Ten a year are needed of the short link between a patient harness and the buckle of its leg strap.

- Harness: a padded vest. The link starts on its inside and hangs straight down past its lower edge.
- Buckle: side-release type for 38 mm webbing, its middle about 40 mm below the vest's edge. The leg strap comes up to it from below.
- Load: the harness lifts a 120 kg patient. If the leg straps took all of it, their four ends would share 1,200 N, so 300 N here.
- It lies against clothing at the groin and must bend freely, without hard corners.
- It is washed with the harness.

The buckle sets the width at 38 mm. The length is 170: 75 mm lies on the vest to be sewn down, 55 mm runs down round the buckle's bar and back up to the vest's edge, and the last 40 mm is caught in the same box of stitches. The seam area is 75 × 38 mm, large enough for a box of stitches, so no single row takes the pull.

The 55 mm are what the buckle asks. The tab passes through the buckle's slot, 17 mm above the buckle's middle and so 23 mm below the vest's edge. The turn round the 7 mm thick bar takes about 9, and the way back up another 23. A tab of 115 mm would end at the buckle's middle and couldn't hold it: 17 mm would be left at the slot, and after the turn the last 8 would only cover the face of the bar, with nothing left to sew.

Fabric 2 mm thick has a section of 76 mm², so 300 N is 4 MPa in a single ply, and 2 MPa where two plies share it below the vest. These two aren't sewn to each other there, so the tab still bends easily when the patient lifts a leg.

The tab is a plain rectangle cut from flat material, with corners rounded to 4 mm so that they neither curl nor scratch. It has no holes, which would start tears. The same piece serves left and right.

CAD program (CadQuery, mm):

```python
"""Leg strap tab."""

import cadquery as cq

WEB_T = 2
GIRTH_W = 38
LEG_TAB_L = 170  # laid flat: 75 on the vest, 55 round the buckle's bar and back, 40 sewn in again


def plate(size, r):
    """A rectangular plate with rounded corners."""
    return (
        cq.Workplane("XY")
        .box(*size, centered=(True, True, False))
        .edges("|Z")
        .fillet(r)
    )


width = GIRTH_W
length = LEG_TAB_L

result = plate((width, length, WEB_T), 4)
```
